A slot 6.5 mm wide runs along the top of an air cylinder's barrel and must be kept shut against paper dust, except where a carriage passes at up to 1 m/s. The cover lies in a recess 11.3 mm wide and 0.15 mm deep and must not stand above it, since bearings run beside it. A magnet strip under each edge holds it down. It is clamped at both ends by plates 8 mm wide, with centres 712 mm apart. Inside the carriage, guides rounded to a radius of 60 mm lift it by 4.7 mm. The corners of its line lie 35 mm and 58 mm to each side of the carriage's middle; once they are rounded, it is level for 29 mm to each side and down again at 64 mm. This lift travels along the whole 500 mm stroke, millions of times. One is needed for each of 5,000 cylinders a year.

The cover must be magnetic, resist rust and spring back flat every time. Hardened and tempered 420 stainless strip does all three, and is bought as coil.

The recess sets the thickness at 0.15 mm, which lies flush. The width is 11 mm, with 0.15 mm of play a side, and covers the slot by 2.25 mm on each edge. It spans 722 mm, so each end reaches 1 mm past its clamp plate; the lift takes up 0.8 mm more of length.

The lift is where it could fail. With bends of 60 mm radius the surface stress is 200,000 × 0.15 / (2 × 60) = 250 MPa, far below what hardened strip yields at, so the arch is elastic and leaves no set. Each pass bends the strip both ways, so over millions of passes fatigue decides: ±250 MPa stands against a limit of about 0.4 × 1,500 = 600 MPa for hardened strip with smooth edges.

It is sheared straight and its edges are dressed, as a burr would start cracks and scrape the guides. It takes its arch only when laid over them.

The part in OpenSCAD (millimetres):

```openscad
// Cover strip, drawn as fitted. Flat when free; the arch is elastic and travels with the carriage.
//
// x = 0 is the end face of the cylinder's far cap, 19 mm outside the nearer clamp plate's centre;
// z = 0 is the bore's axis, 26.5 mm below the barrel's top.

$fn = 720;

STROKE = 500;
DEAD_LENGTH = 250;
LENGTH = STROKE + DEAD_LENGTH;
CARRIAGE_AT = 144;  // from the far cap's end face
BARREL_W = 53;
TOP = BARREL_W / 2;
STRIP_W = 11;
STRIP_T = 0.15;
STRIP_RECESS = 0.15;
STRIP_END_X = 14;
STRIP_Z = TOP - STRIP_RECESS;
ARCH_H = 4.7;
ARCH_TOP_X = 35;
ARCH_FOOT_X = 58;
ARCH_R = 60;

function arc(centre, r, from, to) =
    let (n = ceil($fn * abs(to - from) / 360))
    [for (i = [0:n]) let (a = from + (to - from) * i / n) centre + r * [cos(a), sin(a)]];

function reversed(points) = [for (i = [len(points) - 1:-1:0]) points[i]];

// The line of the strip from clamp to clamp, as the guides in the passing carriage bend it;
// d is the height above the strip's underside, square to it.
function band_path(end_x, z, rise, inner_x, outer_x, radius, d = 0) =
    let (
        slope = atan2(rise, outer_x - inner_x),
        tangent = radius * tan(slope / 2),
        foot_x = outer_x + tangent,
        top_x = inner_x - tangent,
        foot_z = z + radius,
        top_z = z + rise - radius
    )
    concat(
        [[end_x, z + d]],
        arc([CARRIAGE_AT - foot_x, foot_z], radius - d, -90, -90 + slope),
        arc([CARRIAGE_AT - top_x, top_z], radius + d, 90 + slope, 90),
        arc([CARRIAGE_AT + top_x, top_z], radius + d, 90, 90 - slope),
        arc([CARRIAGE_AT + foot_x, foot_z], radius - d, -90 - slope, -90),
        [[LENGTH - end_x, z + d]]
    );

function cover_strip_path(d = 0) =
    band_path(STRIP_END_X, STRIP_Z, ARCH_H, ARCH_TOP_X, ARCH_FOOT_X, ARCH_R, d);

module strip() {
    rotate([90, 0, 0])
        linear_extrude(height = STRIP_W, center = true)
            polygon(concat(cover_strip_path(), reversed(cover_strip_path(STRIP_T))));
}

strip();
```
